Hinged lid of a drill case; opening it pulls a link that raises the drills. Datum: hinge axis, lid shut.
- Box: 105 wide, corner radius 8, front face 179.6 ahead, rim 8 up.
- Hinge: 2 mm pin; box knuckles 14 long, centred at 0 and ±33. Opens 133°.
- Catch: box pips at ±7, 5.2 below the axis, 1.6 high, 1.2 across the top, 45° sides. Hold 14 N.
- Thumb flap: 2.4 mm pins, tips 12.6 apart, ears 18.6 apart. It rests leaning out 19° and must stop after 150°, on 60° dogs of 1.75 radius that start 7.8 off centre.
- Link: 1.2 mm wire crossing 53.1 ahead, 6.9 up; pulls 55 N.
- Cover plate: 39.3 x 31.3, centred 59.5 ahead. Two 14 mm tabs, centred 65 ahead, outer faces at ±8.35; barbs grip 0.65 below its foot.
- Drills reach 5.1 up at the link.
- 50,000 a year.

A shallow pan drawn from 0.6 mm DC01 steel gives rounded corners without seams. It is 106.2 mm wide inside, 0.6 mm clear of the box each side, and its 2.4 mm inside fillet seats on the rim. A 1 mm bead runs round the top, which also carries an embossed drill.

- **Link:** a strip 2.6 mm wide is slit on both sides and pressed inward as a loop, so the wire needs no bracket. It sits in a pad sunk 1.3 mm, which also takes the cover plate and its two slots.
- **Catch:** the front tongue has two 4.4 mm windows. The pips reach 1.0 mm into them past the gap, and the sills press up by 0.25 mm to stop rattle.
- **Flap:** the tongue's end curls to a 2.7 mm bore. The curl narrows from 18 to 15 mm, and that step stops the dogs.
- **Hinge:** two 18.4 mm knuckles, 2.2 mm bore.

Curling follows the trim and piercing; black paint comes last.

The part in FreeCAD (millimetres):

```python
"""Lid."""

import FreeCAD as App
import Part
from FreeCAD import Vector
from math import atan2, cos, radians, sin, sqrt, tan

T = 0.6  # sheet, and the corner radius of the catch's windows
WIDTH = 105
LENGTH = 178.5
HEIGHT = 50
PIP_X, PIP_Z, PIP_D, PIP_H = 7, 36.8, 1.2, 1.6
PIN_D = 2
HINGE_Z = 42
KNUCKLE_L, KNUCKLE_PITCH, END_PLAY, CURL = 14, 33, 0.3, 290
HINGE_BORE = PIN_D + 0.2
HINGE_Y = HINGE_BORE / 2
LID_KNUCKLE = KNUCKLE_PITCH - KNUCKLE_L - 2 * END_PLAY
SKIRT, SKIRT_GAP, LID_FILLET, LID_CORNER = 6.8, 0.6, 2.4, 9
LID_Z = HEIGHT - HINGE_Z + LID_FILLET - sqrt(LID_FILLET**2 - (LID_FILLET - SKIRT_GAP) ** 2)  # its fillet rests on the rim
LID_W, LID_REAR, LID_FRONT = WIDTH + 2 * SKIRT_GAP, HINGE_BORE / 2, -(HINGE_Y + LENGTH + SKIRT_GAP)
LID_Y, LID_L, RIM_Z = (LID_REAR + LID_FRONT) / 2, LID_REAR - LID_FRONT, LID_Z + T - SKIRT
BEAD_INSET, BEAD_CORNER, BEAD_R, BEAD_H = 9.7, 4.5, 3.4, 1
SHANK_Y, SHANK_L, SHANK_R, SHANK_H = -139, 24, 4, 0.8  # the embossed drill
LANDS, LAND_PITCH, LAND_SLANT, LAND_R, LAND_H = 4, 7.5, -25, 1.6, 0.5
PAD_Y, PAD_W, PAD_L, PAD_CORNER, PAD_DEPTH, PAD_DRAFT = -59.5, 43, 35, 6, 1.3, 50
PAD_Z = LID_Z - PAD_DEPTH
LOOP_Y, LOOP_L, LOOP_W, LOOP_H, LOOP_SEAT = -53.1, 14, 2.6, 1.8, 4.4
SLIT = 0.7  # punched on each side of the loop before it is pressed out
LOOP_SLITS = [(s * (LOOP_W + SLIT) / 2, LOOP_Y, SLIT, LOOP_L + 1) for s in (-1, 1)]  # x, y, width, length
BARB = 0.35
TAB_Y, TAB_L, TAB_T = -65, 14, 0.7
TAB_X = 7.7  # the tabs stand wide enough apart for the link to lie between them
SLOT_W = TAB_T + BARB + 0.45
TAB_SLOTS = [(s * (TAB_X + TAB_T - SLOT_W / 2), TAB_Y, SLOT_W, TAB_L + 0.4) for s in (-1, 1)]
STUB_D = 2.4
DOG_L, DOG_ANGLE = 1.5, 30  # a dog beside each pin meets a step in the curl, so that the flap always hangs outside the box
FLAP_LEAN, FLAP_SWING = 19, 150  # from where it lies on the tongue round to that step
TONGUE_W, CATCH_W, CATCH_Z, CATCH_BORE = 36, 18, 32.4 - HINGE_Z, STUB_D + 0.3
CATCH_WINDOW, CATCH_PRELOAD = 4.4, 0.25
CURL_W = CATCH_W - 2 * DOG_L
STEP_ANGLE = 270 - FLAP_LEAN - FLAP_SWING - DOG_ANGLE
SILL_Z = PIP_Z - HINGE_Z - PIP_D / 2 - (PIP_H - SKIRT_GAP) + CATCH_PRELOAD
SHOULDER_Z = CATCH_Z + 1.8  # clear of the flap
TONGUE = [(TONGUE_W / 2 + 1, RIM_Z), (TONGUE_W / 2, SHOULDER_Z), (CATCH_W / 2, SHOULDER_Z), (CATCH_W / 2, CATCH_Z)]
WIRE = 1.2


def both_sides(half):
    return [*half, *[(-x, z) for x, z in half[::-1]]]


def rounded_rect(width, length, radius, centre_y, z):
    """A level wire, centred on x = 0, that starts up its right side."""
    x, y, r = width / 2, length / 2, radius
    m = r * (1 - sqrt(0.5))

    def p(px, py):
        return Vector(px, centre_y + py, z)

    return Part.Wire([
        Part.LineSegment(p(x, r - y), p(x, y - r)).toShape(),
        Part.Arc(p(x, y - r), p(x - m, y - m), p(x - r, y)).toShape(),
        Part.LineSegment(p(x - r, y), p(r - x, y)).toShape(),
        Part.Arc(p(r - x, y), p(m - x, y - m), p(-x, y - r)).toShape(),
        Part.LineSegment(p(-x, y - r), p(-x, r - y)).toShape(),
        Part.Arc(p(-x, r - y), p(m - x, m - y), p(r - x, -y)).toShape(),
        Part.LineSegment(p(r - x, -y), p(x - r, -y)).toShape(),
        Part.Arc(p(x - r, -y), p(x - m, m - y), p(x, r - y)).toShape(),
    ])


def curl(start, bore, angle, width, x=0):
    """A strip that runs down from (y, z) and round a bore, clockwise for a positive angle."""
    y, z = start
    radius = (bore + T) / 2
    strip = Part.makePlane(width, T, Vector(x - width / 2, y - T / 2, z))
    return strip.revolve(Vector(x, y - radius, z), Vector(-1, 0, 0), angle)


def lid_form(t, depth=30):
    """All that lies under the lid's inner face (t = 0) or outer face (t = T)."""
    outline = rounded_rect(LID_W + 2 * t, LID_L + 2 * t, LID_CORNER + t, LID_Y, LID_Z + t)
    form = Part.Face(outline).extrude(Vector(0, 0, -depth - t))
    top_edges = [e for e in form.Edges if e.BoundBox.ZMin > LID_Z + t - 0.1]
    form = form.makeFillet(LID_FILLET + t, top_edges)

    # bead
    x, y, c = LID_W / 2 - BEAD_INSET, LID_L / 2 - BEAD_INSET, BEAD_CORNER
    bead_z = LID_Z + BEAD_H - BEAD_R
    path = rounded_rect(2 * x, 2 * y, c, LID_Y, bead_z)
    section = Part.Circle(Vector(x, LID_Y + c - y, bead_z), Vector(0, -1, 0), BEAD_R + t)
    bead = path.makePipeShell([Part.Wire([section.toShape()])], True, False)
    form = form.fuse(bead)

    # drill
    lands = [(SHANK_Y + SHANK_L / 2 + (k + 0.9) * LAND_PITCH, LAND_PITCH, LAND_SLANT, LAND_R, LAND_H) for k in range(LANDS)]
    for y, length, slant, r, h in [(SHANK_Y, SHANK_L, 0, SHANK_R, SHANK_H), *lands]:
        end, radius = length / 2, r + t
        m = radius * sqrt(0.5)
        tail, tip = Vector(0, -end - radius, 0), Vector(0, end + radius, 0)
        profile = Part.Wire([
            Part.Arc(tail, Vector(m, -end - m, 0), Vector(radius, -end, 0)).toShape(),
            Part.LineSegment(Vector(radius, -end, 0), Vector(radius, end, 0)).toShape(),
            Part.Arc(Vector(radius, end, 0), Vector(m, end + m, 0), tip).toShape(),
            Part.LineSegment(tip, tail).toShape(),
        ])
        boss = Part.Face(profile).revolve(Vector(0, 0, 0), Vector(0, 1, 0), 360)
        boss.Placement = App.Placement(Vector(0, y, LID_Z + h - r), App.Rotation(Vector(0, 0, 1), slant))
        form = form.fuse(boss)

    # pad
    grow = (T - t) * tan(radians(45 - PAD_DRAFT / 2))
    shrink = PAD_DEPTH * tan(radians(PAD_DRAFT))
    pad = Part.makeLoft(
        [
            rounded_rect(PAD_W + 2 * g, PAD_L + 2 * g, PAD_CORNER + g, PAD_Y, z)
            for g, z in ((grow, LID_Z + t), (grow - shrink, PAD_Z + t))
        ],
        True,
        True,
    )
    form = form.cut(pad)

    # loop for the link
    r, slope = WIRE / 2 + 0.1, atan2(LOOP_H, LOOP_SEAT / 2)
    wire_z = r / cos(slope) - LOOP_H
    half_w = (LOOP_W + SLIT) / 2 + (T / 2 - t) / 3
    points = [
        Vector(-half_w, LOOP_Y + y, PAD_Z + z)
        for y, z in both_sides([
            (-LOOP_L / 2, T),
            (-LOOP_SEAT / 2, 0),
            (-r * sin(slope), wire_z - r * cos(slope)),
        ])
    ]
    bend = Part.Arc(points[2], Vector(-half_w, LOOP_Y, PAD_Z + wire_z - r), points[3])
    loop = Part.Wire([
        Part.LineSegment(points[0], points[1]).toShape(),
        Part.LineSegment(points[1], points[2]).toShape(),
        bend.toShape(),
        Part.LineSegment(points[3], points[4]).toShape(),
        Part.LineSegment(points[4], points[5]).toShape(),
        Part.LineSegment(points[5], points[0]).toShape(),
    ])
    if t < T:
        loop = loop.makeOffset2D(T - t)
    return form.cut(Part.Face(loop).extrude(Vector(2 * half_w, 0, 0)))


lid = lid_form(T).cut(lid_form(0, 31))
lid = lid.cut(Part.makeBox(2 * LID_W, 2 * LID_L, 30, Vector(-LID_W, LID_Y - LID_L, RIM_Z - 30)))

for x, y, width, length in LOOP_SLITS + TAB_SLOTS:
    lid = lid.cut(Part.makeBox(width, length, SKIRT, Vector(x - width / 2, y - length / 2, RIM_Z)))

# tongue
outline = [Vector(x, LID_FRONT, z) for x, z in both_sides(TONGUE)]
tongue = Part.Face(Part.makePolygon(outline + outline[:1])).extrude(Vector(0, -T, 0))
for x in (-PIP_X, PIP_X):
    window = Part.makeBox(CATCH_WINDOW, T, CATCH_WINDOW, Vector(x - CATCH_WINDOW / 2, LID_FRONT - T, SILL_Z))
    window = window.makeFillet(T, [e for e in window.Edges if e.BoundBox.YLength > T / 2])
    tongue = tongue.cut(window)
lid = lid.fuse(tongue)

for angle, width in ((STEP_ANGLE, CATCH_W), (CURL, CURL_W)):  # the curl carries the flap and rides over the pips
    lid = lid.fuse(curl((LID_FRONT - T / 2, CATCH_Z), CATCH_BORE, angle, width))
for x in (-KNUCKLE_PITCH / 2, KNUCKLE_PITCH / 2):
    lid = lid.fuse(Part.makeBox(LID_KNUCKLE, T, RIM_Z, Vector(x - LID_KNUCKLE / 2, LID_REAR, 0)))
    lid = lid.fuse(curl((LID_REAR + T / 2, 0), HINGE_BORE, CURL, LID_KNUCKLE, x))

result = lid.removeSplitter()
Part.show(result)
```
